- Red shield and crest on top of a robot's black helmet; decoration only.
- Datum: the ears' axis in the middle plane; y backward, z up.
- The helmet's smooth outside, as half width and y range: z 61: 76, −117 to 102; z 91: 73, −110 to 106; z 115: 65, −94 to 105; z 129: 51, −72 to 92; z 137: 24, −34 to 58. Over the face, ahead of y −106, it is cut away below z 78.
- Pods on the brow reach in to x ±35 ahead of y −38. Side fins reach in to x ±54 near y −10, and end at y 22. Arches over the ears reach up to z 70.
- A gold brow piece fits against its front edge, between (±12.5, 61) and (±4.5, 80) in x and z.
- The colours must meet in a clean line.
- It stays on for good, indoors. 40 a year.

Made apart from the helmet, it can be painted red before it is glued on, and the border with the black needs no masking. The shape is freely curved and only 40 are made a year, so it is sintered from PA12, smoothed and painted.

Most of it is a layer 2.1 mm thick that follows the helmet at 0.1 mm, the glue line. The glue supports the thin layer everywhere but at its two front points, which hang free 17 mm below the helmet's edge. There 20 N on a tip gives about 23 MPa at the root, which is 22 mm wide and crossed by a line; that is half of what PA12 bears. The edge stays within x ±34 beside the pods and widens behind them, clear of the fins. At the front it ends in two points with a notch between them for the gold piece.

A solid crest runs along the middle, with a recess in its top, and a round boss stands at its front. Lines 0.8 mm deep divide the surfaces, and the boss has a ring 1.3 mm deep.

The part in FreeCAD (millimetres):

```python
"""Crown. The red shield, crest and band. The ears' axis lies at y = 22, z = 1541."""

import math
import FreeCAD as App
import Part
from FreeCAD import Vector

BOND, CREASE = 0.1, 0.8  # glue line under trim; depth of seams and creases in a cover
FAR = 400
BOTH = (1, -1)
VIEWS = {"X": App.Rotation(Vector(1, 1, 1), 120), "Y": App.Rotation(Vector(1, 0, 0), 90), "Z": App.Rotation()}  # sketches in (y, z), (x, z) and (x, y)
AXES = {"X": Vector(1, 0, 0), "Y": Vector(0, 1, 0), "Z": Vector(0, 0, 1)}


def sin(angle):
    return math.sin(math.radians(angle))


def cos(angle):
    return math.cos(math.radians(angle))


def outline(points, r=0):
    """A polygon of (u, v) or (u, v, radius), with its corners rounded by r where they name no radius."""
    corners, runs = [Vector(p[0], p[1], 0) for p in points], []
    for k, p in enumerate(corners):
        radius = points[k][2] if len(points[k]) > 2 else r
        back, on = corners[k - 1] - p, corners[(k + 1) % len(corners)] - p
        a, b = Vector(back).normalize(), Vector(on).normalize()
        half = math.acos(max(-1, min(1, a.dot(b)))) / 2
        if not radius or half > 1.56:
            runs.append((p,))
            continue
        reach = min(radius / math.tan(half), 0.499 * back.Length, 0.499 * on.Length)
        radius = reach * math.tan(half)
        runs.append((p + a * reach, p + (a + b).normalize() * (radius / math.sin(half) - radius), p + b * reach))
    edges = []
    for run, following in zip(runs, runs[1:] + runs[:1]):
        if len(run) == 3:
            edges.append(Part.Arc(*run).toShape())
        edges.append(Part.LineSegment(run[-1], following[0]).toShape())
    return Part.Face(Part.Wire(edges))


def both_sides(half):
    """The points of a symmetric outline from those with u >= 0."""
    return [*half, *((-p[0], *p[1:]) for p in reversed(half) if p[0])]


def flipped(points):
    return [(-p[0], *p[1:]) for p in points]


def rect(u0, u1, v0, v1, r=0):
    return outline([(u0, v0), (u1, v0), (u1, v1), (u0, v1)], r)


def disc(d, at=(0, 0)):
    return Part.Face(Part.Wire(Part.makeCircle(d / 2, Vector(*at, 0))))


def slot(a, b, d):
    a, b = Vector(*a, 0), Vector(*b, 0)
    along = (b - a).normalize() * (d / 2)
    side = Vector(-along.y, along.x, 0)
    return Part.Face(Part.Wire([
        Part.LineSegment(a - side, b - side).toShape(),
        Part.Arc(b - side, b + along, b + side).toShape(),
        Part.LineSegment(b + side, a + side).toShape(),
        Part.Arc(a + side, a - along, a - side).toShape(),
    ]))


def prism(axis, sketch, lo=-FAR, hi=FAR):
    """The sketch drawn out along that axis from lo to hi."""
    face = sketch.copy()
    face.Placement = App.Placement(AXES[axis] * lo, VIEWS[axis])
    return face.extrude(AXES[axis] * (hi - lo))


def peg(at, way, d, length):
    return Part.makeCylinder(d / 2, length, Vector(*at), way)


def eased(table, x):
    """The row of a table (x, ...) at x, on curves through its rows that never overshoot them."""
    k = min(max(sum(row[0] <= x for row in table) - 1, 0), len(table) - 2)
    rates = [[(v - u) / (b[0] - a[0]) for u, v in zip(a, b)] for a, b in zip(table, table[1:])]
    slopes = [rates[0], *([2 * p * q / (p + q) if p * q > 0 else 0 for p, q in zip(a, b)] for a, b in zip(rates, rates[1:])), rates[-1]]
    h = table[k + 1][0] - table[k][0]
    t = min(max((x - table[k][0]) / h, 0), 1)
    return [(1 + 2 * t) * (1 - t) ** 2 * a + t * (1 - t) ** 2 * h * p + t * t * (3 - 2 * t) * b + t * t * (t - 1) * h * q
            for a, b, p, q in zip(table[k], table[k + 1], slopes[k], slopes[k + 1])]


def section(z, x0, x1, y0, y1, front, back):
    """A level outline from x0 to x1 and y0 to y1; front and back say how full it is: 2 an ellipse, 6 nearly square."""
    points = []
    for k in range(24):
        angle = 93 + 15 * k
        n = front if sin(angle) < 0 else back
        radius = (abs(cos(angle)) ** n + abs(sin(angle)) ** n) ** (-1 / n)
        points.append(Vector((x0 + x1 + (x1 - x0) * radius * cos(angle)) / 2, (y0 + y1 + (y1 - y0) * radius * sin(angle)) / 2, z))
    curve = Part.BSplineCurve()
    curve.interpolate(Points=points, PeriodicFlag=True, Parameters=[float(k) for k in range(25)])
    return Part.Wire([curve.toShape()])


def body(rows, inset):
    """A smooth solid through rows (z, x0, x1, y0, y1, front, back), less the inset all round. It runs past its lower end."""
    steps = [math.hypot(b[0] - a[0], max(abs(v - u) for u, v in zip(a[1:5], b[1:5]))) for a, b in zip(rows, rows[1:])]
    table = [(sum(steps[:k]), *row) for k, row in enumerate(rows)]
    count, wires = min(max(round(sum(steps) / 14), 12), 26), []
    for k in range(count):
        s = sum(steps) * k / (count - 1)
        row, before, after = (eased(table, s + d)[1:] for d in (0, -2, 2))
        slopes = [(after[i] - before[i]) / (after[0] - before[0]) * way for i, way in ((1, -1), (2, 1), (3, -1), (4, 1))]
        lean = sum(slopes) / 4
        rise = inset * lean / math.hypot(1, lean)
        if k == 0:
            rise = -abs(inset) / 5
        elif k == count - 1:
            rise = -inset
        sides = [row[i + 1] + way * (inset * math.hypot(1, m) - m * rise) for i, (m, way) in enumerate(zip(slopes, (1, -1, 1, -1)))]
        wires.append(section(row[0] + rise, *sides, *row[5:]))
    return Part.makeLoft(wires, True, False, False, 8)


def engrave(part, axis, sketches, floor, lo=-FAR, hi=FAR):
    """Seams and creases: cuts the sketches down to that solid."""
    return part.cut([s for sketch in sketches for s in prism(axis, sketch, lo, hi).cut(floor).Solids])


HELMET = ((1498, -73, 73, -90, 90, 2.6, 3.2), (1528, -74, 74, -94, 98, 2.6, 3), (1568, -75, 75, -96, 108, 2.6, 3), (1602, -76, 76, -95, 124, 2.5, 3.3), (1632, -73, 73, -88, 128, 2.4, 3.4),
          (1656, -65, 65, -72, 127, 2.4, 3.4), (1670, -51, 51, -50, 114, 2.4, 2.8), (1678, -24, 24, -12, 80, 2.2, 2.2))
CREST = [(-50, 1655), (-47, 1670), (0, 1688, 120), (40, 1692, 200), (93, 1685, 1), (86, 1670), (60, 1655)], both_sides([(34, 1650), (31, 1680, 3), (22, 1692, 12)])  # from the side and from the front
SHIELD_EDGE = both_sides([(0, 1621), (4.5, 1621), (12.5, 1602), (29, 1621), (34, 1650), (60, 1650), (60, 1580), (0, 1580)])
CROWN_NOTCH = [(34, -120), (100, -120), (100, 47), (57, 47), (50, 8), (50, -4), (34, -16)]

up = Vector(0, -0.8, 0.6)
crown = body(HELMET, -2.2)
crown = crown.common(prism("X", outline([(-110, 1590), (-70, 1590), (-40, 1650), (50, 1650), (48, 1614), (88, 1614), (96, 1700), (-110, 1700)])))
crown = crown.cut([prism("Z", outline(side), 1500, 1700) for side in (CROWN_NOTCH, flipped(CROWN_NOTCH))])
crown = crown.cut(prism("Y", outline(SHIELD_EDGE), -FAR, -40))
crest = prism("X", outline(CREST[0])).common(prism("Y", outline(CREST[1]))).Solids[0]
crown = crown.fuse([crest, peg((0, -70, 1645), up, 32, 14)])
crown = engrave(crown, "Z", [slot((way * 12, -14), (way * 16, 86), 1.6) for way in BOTH], crest.translated(Vector(0, 0, -CREASE)), 1681, 1700)
floor = body(HELMET, CREASE - 2.2)
crown = engrave(crown, "Z", [rect(-33, 33, -57.5, -56)], floor, 1655, 1700)
crown = engrave(crown, "Y", [disc(7, (0, 1628)), *(slot((way * 13, 1611), (way * 26, 1626), 1.6) for way in BOTH)], floor, -FAR, -70)
crown = crown.cut(body(HELMET, -BOND))
crown = crown.cut(peg((0, -80.2, 1652.6), up, 24, 9).cut(peg((0, -80.2, 1652.6), up, 20, 9)))
crown = crown.cut(prism("Z", rect(-5, 5, -24, 30, 4), 1682, 1700))

result = crown.removeSplitter()
Part.show(result)
```
